- Rolls a workshop cart over concrete with oil, hot swarf and weld spatter; noise is no concern.
- Datum: the axle's axis and the middle plane between the fork's legs.
- Axle height: 50 mm above the floor.
- Axle: a fixed, greased steel sleeve, 13.85 mm across. The wheel turns on it.
- Sides: legs 42 mm apart, with a loose 20 × 1.5 mm thrust washer at each. Side float is to be 0.5 to 1.5 mm.
- Load: 1,000 N rolling at 4 km/h, 2,000 N at rest, about 2,500 N slanting at kerbs.
- Push to start: at most 5% of the load.
- Mass: at most 0.7 kg.
- One per caster, 50,000 a year.

Hot swarf rules out a rubber or plastic tread, so the wheel is grey iron out to the tread, 100 mm across. Iron also runs well on greased steel, which saves a bearing: with friction of 0.15 the bore costs 0.15 × 7 / 50 = 2.1% of the load, leaving room for the floor's share.

The 14 mm bore gives 0.15 mm of clearance. Over a 38 mm hub, 2,000 N presses with only 3.8 MPa. That length also leaves 1 mm of side float.

Sand casting suits the shape. The mould parts at the middle of a 6 mm web, and 3° of draft thickens the rim from 4 mm at its edge to about 4.7 at the web, where it bends most. Six cast holes of 17.5 mm save about 60 g, for some 0.60 kg in all. The 32 mm tread stays at least 4.5 mm clear of each leg. Only tread, hub faces and bore are cut.

The part in CadQuery (millimetres):

```python
"""Wheel."""

from math import cos, radians, sin, tan
import cadquery as cq

WHEEL_D, RIM_T, WEB_FILLET = 100, 4, 3
WEB_HOLES, WEB_HOLE_D, WEB_PCD = 6, 17.5, 58
TREAD_W, WEB_T, HUB_D, HUB_L, BORE_D, DRAFT = 32, 6, 24, 38, 14, 3

rim_r = WHEEL_D / 2 - RIM_T
rim_root = rim_r - (TREAD_W - WEB_T) / 2 * tan(radians(DRAFT))
hub_root = HUB_D / 2 + (HUB_L - WEB_T) / 2 * tan(radians(DRAFT))

# Web fillets: tangent length, and its run along the drafted walls
fillet_t = WEB_FILLET * tan(radians(45 - DRAFT / 2))
fillet_x = fillet_t * sin(radians(DRAFT))
fillet_z = WEB_T / 2 + fillet_t * cos(radians(DRAFT))

# Hub, web and rim on one side of the parting
half = (
    cq.Workplane("XZ")
    .moveTo(BORE_D / 2, 0)
    .lineTo(WHEEL_D / 2, 0)
    .lineTo(WHEEL_D / 2, TREAD_W / 2)
    .lineTo(rim_r, TREAD_W / 2)
    .lineTo(rim_root + fillet_x, fillet_z)
    .tangentArcPoint((rim_root - fillet_t, WEB_T / 2), relative=False)
    .lineTo(hub_root + fillet_t, WEB_T / 2)
    .tangentArcPoint((hub_root - fillet_x, fillet_z), relative=False)
    .lineTo(HUB_D / 2, HUB_L / 2)
    .lineTo(BORE_D / 2, HUB_L / 2)
    .close()
    .revolve(360, (0, 0, 0), (0, 1, 0))
)

# Cast-in holes
holes = (
    cq.Workplane("XY")
    .polarArray(WEB_PCD / 2, 0, 360, WEB_HOLES)
    .circle(WEB_HOLE_D / 2)
    .extrude(WEB_T, taper=-DRAFT)
)

result = half.cut(holes).mirror("XY", union=True)
```
